Inside a robot vacuum cleaner's dust bin, this frame carries the filter and keeps dusty air from going round it. Heights count from the ribs in the bin that it rests on. There the bin is eight-sided inside, 146.5 mm wide and 109.5 long, and about 100 wide at its ends. The filter is a foam sheet of 116 x 76 x 5 mm with a fleece of 114 x 74 x 1.5 above it. Air passes upward and leaves at the rear between 4 and 13.6 mm; the lid's underside is at 16 mm over the filter, and its legs press down at 4 mm. A foam ring 2.4 mm wide and 1.5 high seals against the bin wall. A clogged filter sees 2.2 kPa. Owners lift the frame out by hand and wash it. 100,000 a year.

Washing and light loads suit ABS, moulded in one piece. A clogged filter pulls with 2.2 kPa x 116 x 76 mm = 19 N, and it pulls upward. The filters therefore go in from below and are drawn against a grid, so they need no clips.

The pocket is about 1.5 mm smaller than the foam each way, so the foam grips its walls and shuts the fleece in above it. The grid has 32 openings of 12.2 x 16.2 mm between bars 1.8 mm wide and 3 deep, which leaves 72 % of the filter's area open. With straight walls, the moulding would shrink onto the openings' 32 cores and stick. Each wall therefore has 1° of draft, widening downward, the way the pocket's core draws; this thins the bars to 1.7 mm at their lower edge.

The pocket stands 13 mm above the ribs. That makes it the handle, and still leaves 3 mm under the lid for the air. Round it runs a 1.6 mm flange, 0.15 mm short of the bin wall, with an upright rim that backs the seal and takes the lid's legs.

CAD program (CadQuery, mm):

```python
"""Filter frame. A raised pocket, by which it is lifted out, grips the filters from below; the suction draws them against its grid. Here z counts from the floor under the robot, so the ribs that carry the frame are at z = 62; y runs forward."""

import math
import cadquery as cq

THIN = 2.2
SEAT_Z = 82.8
BIN, BIN_RADIUS = [(52, -62), (76, -33), (76, 13), (54, 53)], 8
BIN_DRAFT = 1.5
FILTER_Z = 62
FILTER_SEAL_Z = 63.6
FILTER_RIM_Z = 66
FILTER, FILTER_RADIUS = (116, 76), 3
FILTER_Y = -5
FILTER_GRID, FILTER_BAR, GRID_Z, GRID_T = (8, 4), 1.8, 72, 3
GRID_DRAFT = 1  # the openings widen downward, the way the pocket's core draws
BIN_SEAL = 2.4
BIN_SEAL_T = 1.5
BIN_SQUEEZE = 0.6


def tan(degrees):
    return math.tan(math.radians(degrees))


def whole(half):
    """A symmetric outline from its right half."""
    return [*half, *[(-x, y) for x, y in reversed(half)]]


def bin_outline(z, grow):
    """The bin's rounded outline at height z, grown all round."""
    return (
        cq.Workplane("XY", origin=(0, 0, z))
        .polyline(whole(BIN))
        .close()
        .offset2D(-BIN_RADIUS)
        .offset2D(BIN_RADIUS + grow)
    )


def pocket(z, grow):
    """The filters' rounded outline at height z, grown all round."""
    return (
        cq.Workplane("XY", origin=(0, FILTER_Y, z))
        .rect(*[size - 2 * FILTER_RADIUS for size in FILTER])
        .offset2D(FILTER_RADIUS + grow)
    )


def filter_cell():
    return [(size - 4) / count for size, count in zip(FILTER, FILTER_GRID)]


def seal_seat(z):
    """How far inside the bin's outline the rim lies that backs a seal standing on z."""
    return THIN + (SEAT_Z + 0.2 - z - BIN_SEAL_T / 2) * tan(BIN_DRAFT) + BIN_SEAL - BIN_SQUEEZE


z, seat = FILTER_Z, seal_seat(FILTER_SEAL_Z)
rim_height = FILTER_RIM_Z - FILTER_SEAL_Z

plate = bin_outline(z, -THIN - 0.15 - (SEAT_Z + 0.2 - z) * tan(BIN_DRAFT)).extrude(FILTER_SEAL_Z - z)
rim = (
    bin_outline(FILTER_SEAL_Z, -seat)
    .extrude(rim_height, taper=0.5)
    .cut(bin_outline(FILTER_RIM_Z, -seat - 1.2).extrude(-rim_height, taper=1))
)
openings = (
    cq.Workplane("XY", origin=(0, FILTER_Y, GRID_Z))
    .rarray(*filter_cell(), *FILTER_GRID)
    .rect(*[pitch - FILTER_BAR + 2 * GRID_T * tan(GRID_DRAFT) for pitch in filter_cell()])  # the bars have their full width at the top
    .extrude(GRID_T, taper=GRID_DRAFT)
)

result = (
    plate.union(rim)
    .union(pocket(z, 0.9).extrude(GRID_Z + GRID_T - z, taper=1))
    .cut(pocket(z, -0.75).extrude(GRID_Z - z, taper=1))
    .cut(openings)
)
```
